- Job: cover a vertical seam between two sections of a small helicopter's canopy and hold both edges down. The same piece serves the front and rear seams, on both flanks.
- Datum: a point on the seam, on the flank's outer face.
- The shell is 1.5 mm thick and the two edges stand 0.6 mm apart.
- Behind the seam stand two hexagon posts, 8 mm across flats, with M3 threads, 6 and 22 mm above the datum. Their ends touch the shell's inner face. In front of each post the two edges are notched to a 4 mm round hole, which lets its screw through.
- The flank is upright at the posts and curves inward higher up. At 62 mm above the datum it has fallen back about 5 mm at the front seam and 1 mm at the rear. The edges must not lift there by more than 2 mm.
- Outdoors; the rotor shakes everything at 15 to 19 Hz.
- 240 a year.

Both shell edges have to be squeezed against the posts, so the strap is a stiff bar and not a thin strip. It is laser-cut in side view from 10 mm plate of 6061. That makes it 10 mm wide, which covers 4.7 mm of each edge beside the 0.6 mm gap.

Two 3.4 mm holes, drilled through the edge at 6 and 22 mm, take the screws into the posts. The shell falls back by different amounts at the two seams, so the head isn't shaped to touch it. Instead it has an M3 thread at 62 mm, and a screw of the right length ends about 1 mm above the shell, so the edges can't lift further. One piece then fits all four places.

Above that the head leans inward by 5 mm, as the canopy does. The lower end kicks outward and has a 4 mm cross hole. Tumbling rounds the cut edges before the strap is anodised.

The model, in CadQuery:

```python
"""Latch strap."""

import cadquery as cq

CLEAR = {3: 3.4, 4: 4.5, 5: 5.5, 6: 6.6, 8: 8.5}
LATCH_T, LATCH_HOLES, LATCH_HEAD = 10, (6, 22), 62


def outline(*corners):
    """A flat strap through corners (x, y, radius), LATCH_T thick about the XY plane."""
    body = cq.Workplane("XY").polyline([(x, y) for x, y, _ in corners]).close().extrude(LATCH_T / 2, both=True)
    for x, y, r in corners:
        body = body.edges("|Z").edges(cq.selectors.NearestToPointSelector((x, y, 0))).fillet(r)
    return body


def drilled(rises, d, depth):
    """Drills along x, from the datum outwards."""
    return cq.Workplane("YZ").pushPoints([(rise, 0) for rise in rises]).circle(d / 2).extrude(depth)


def make_latch_strap():
    """Lies over a seam of the canopy and pinches both edges on its two posts; a screw in its head keeps them from lifting there.
    Drawn lying down: the origin is the datum on the seam, x points out of the flank and y up."""
    part = outline((0, -4, 6), (17, -22, 6), (27, -12, 6), (LATCH_T, 0, 5), (LATCH_T, 68, 12), (1, 88, 2), (-5, 85, 2), (0, 66, 10))
    part = part.cut(cq.Workplane("XY").center(17, -13).circle(2).extrude(LATCH_T, both=True))
    part = part.cut(drilled(LATCH_HOLES, CLEAR[3], LATCH_T))
    return part.cut(drilled([LATCH_HEAD], 3, LATCH_T))


result = make_latch_strap()
```
